This nut squeezes a flared plastic tube tight on an elbow's nose and keeps it from pulling out. Heights count from the elbow's flat stop face.

1. The elbow has a 1/2-20 UNF male thread, full from 1.35 to 8.85 mm. Its 7.8 mm nose ends at 17.7 mm in a 45° bevel down to 5.6 mm.
2. The tube is 6.35 mm outside. Its cuff is up to 10.2 mm outside, and the flared wall on the bevel is about 0.95 mm thick.
3. Without a tube, it rests on the stop face, clear of the bevel.
4. It is turned by a gloved hand or a 16 mm spanner. Clamping force is 315 N, overtightened 590 N. The tube may pull sideways with 20 N.
5. Room: 27 mm along the axis, 13 mm radius.
6. Acid and alkali fumes and splashes, up to 175 °C.
7. Yearly need: 50,000.

Fumes and heat call for PFA. An inside thread at 50,000 a year suits injection moulding with an unscrewing core, and the 17 ribs that give a glove its grip also stop the nut turning with that core.

The seat is a 45° cone parallel to the bevel, so it presses the flare over most of the bevel's width. It sits 0.05 mm off the bare bevel when the nut is home. A 0.95 mm wall therefore meets it 0.9 / sin 45° = 1.27 mm earlier, one full turn, which leaves travel for tightening.

The chamber is 10.6 mm across to clear the cuff. The tube hole widens from 6.55 mm to 6.66 mm at the seat: it passes the tube but not a cuff filled by the 7.8 mm nose. A 0.3 mm round keeps the seat's edge from cutting the tube.

The 16 mm hexagon has six pockets 2 mm deep, to thin its end.

The model, in build123d:

```python
"""Nut. Flare nut. Origin in the middle of its open end; the sleeve points to +Z."""

from math import radians, sqrt, tan
from build123d import *

DRAFT = 0.6  # degrees along each pull of the moulds
SLOPE = tan(radians(DRAFT))
BLEND = 0.8  # radius at the steps of the bores
THREAD_D = 12.7
BODY_THREAD = 9.7  # collar to nose; about six turns engage
NUT_THREAD = 11
LEAD_IN = 0.4
COLLAR_AT = 10.5  # crossing of the elbow's axes to the face of its collar, the stop face
NOSE_LENGTH = 8
NOSE_BORE_D = 4  # at the tip, level with the tube's bore
NOSE_LAND = 0.8  # wall at the tip
NUT_D = 20
RIBS = 17
RIB_LENGTH = 11.2
RIB_WIDTH = 1.8
RIB_HEIGHT = 0.5
SHOULDER_ROUND = 2
SHOULDER_ANGLE = 15
HEX_AF = 16
HEX_TOP = 21.4
WEB = 1.3  # webs and rim round the pockets
POCKET_DEPTH = 2
POCKET_ROUND = 0.2
SLEEVE_WALL = 0.8
SLEEVE_PROUD = 1.6
TUBE_HOLE_D = 6.55  # 1/4 inch (6.35) tube and 0.2 of play for a moulded hole
CHAMBER_D = 10.6  # clears the tube's cuff
SEAT_ROUND = 0.3  # keeps the seat's inner edge from cutting the tube
SEAT_GAP = 0.05  # seat to bevel with no tube in and the nut on the collar
NOSE_TIP_D = NOSE_BORE_D + 2 * NOSE_LAND
STEP_AT = COLLAR_AT + BODY_THREAD
TIP_AT = STEP_AT + NOSE_LENGTH
SLEEVE_D = TUBE_HOLE_D + 2 * SLEEVE_WALL
NUT_LENGTH = HEX_TOP + SLEEVE_PROUD


def make_nut_bore():
    """Inside the nut: lead-in, thread, chamber, conical seat and tube hole"""
    thread, chamber, mouth = THREAD_D / 2, CHAMBER_D / 2, TUBE_HOLE_D / 2
    tip_at = TIP_AT - COLLAR_AT
    hole = mouth + (NUT_LENGTH - tip_at) * SLOPE
    # The seat is parallel to the nose's 45 degree bevel and presses the flare on most of it
    edge_at = tip_at - (hole - NOSE_TIP_D / 2) + SEAT_GAP * sqrt(2)
    floor_at = edge_at - (chamber - hole)
    chamber_at = NUT_THREAD + thread - chamber
    with BuildPart() as bore:
        with BuildSketch(Plane.XZ) as section:
            Polygon((0, 0), (thread + LEAD_IN, 0), (thread, LEAD_IN), (thread, NUT_THREAD),
                    (chamber + (floor_at - chamber_at) * SLOPE, chamber_at), (chamber, floor_at),
                    (hole, edge_at), (mouth, NUT_LENGTH), (0, NUT_LENGTH), align=None)
            *steps, edge = section.vertices().filter_by(lambda v: BODY_THREAD < v.Y < HEX_TOP).sort_by(Axis.Y)
            fillet(steps, BLEND)
            fillet(section.vertices().sort_by_distance(edge)[0], SEAT_ROUND)
        revolve(axis=Axis.Z)
    return bore.part


outer = NUT_D / 2
parting, top = Plane.XY.offset(RIB_LENGTH), Plane.XY.offset(HEX_TOP)
with BuildPart() as nut:
    # Barrel with grip ribs
    with BuildSketch(parting):
        Circle(outer - RIB_HEIGHT)
        with PolarLocations(outer, RIBS, start_angle=180):
            Rectangle(4 * RIB_HEIGHT, RIB_WIDTH)
        Circle(outer, mode=Mode.INTERSECT)
    extrude(amount=-RIB_LENGTH)
    draft(nut.faces().filter_by(Plane.XY, reverse=True), parting, -DRAFT)
    # Shoulder: a round that runs into a flat cone
    with BuildSketch(Plane.XZ):
        with BuildLine():
            arc = CenterArc((outer - SHOULDER_ROUND, RIB_LENGTH), SHOULDER_ROUND, 0, 90 - SHOULDER_ANGLE)
            end = arc @ 1
            Polyline(end, (0, end.Y + end.X * tan(radians(SHOULDER_ANGLE))), (0, RIB_LENGTH), arc @ 0)
        make_face()
    revolve(axis=Axis.Z)
    # Hexagon for a 16 mm spanner
    with BuildSketch(parting):
        RegularPolygon(HEX_AF / 2, 6, major_radius=False)
    extrude(amount=HEX_TOP - RIB_LENGTH, taper=DRAFT)
    # Six pockets, which leave webs from the sleeve to the corners
    with BuildSketch(top) as pockets:
        RegularPolygon(HEX_AF / 2 - WEB, 6, major_radius=False)
        Circle(SLEEVE_D / 2, mode=Mode.SUBTRACT)
        with PolarLocations(0, 3):
            Rectangle(NUT_D, WEB, mode=Mode.SUBTRACT)
        fillet(pockets.vertices(), POCKET_ROUND)
    extrude(amount=-POCKET_DEPTH, mode=Mode.SUBTRACT)
    walls = nut.faces().filter_by_position(Axis.Z, HEX_TOP - POCKET_DEPTH, HEX_TOP).filter_by(Plane.XY, reverse=True)
    draft(walls, top, DRAFT)
    # Sleeve that guides the tube
    with BuildSketch(top):
        Circle(SLEEVE_D / 2)
    extrude(amount=SLEEVE_PROUD, taper=DRAFT)
    add(make_nut_bore(), mode=Mode.SUBTRACT)

result = nut.part
```
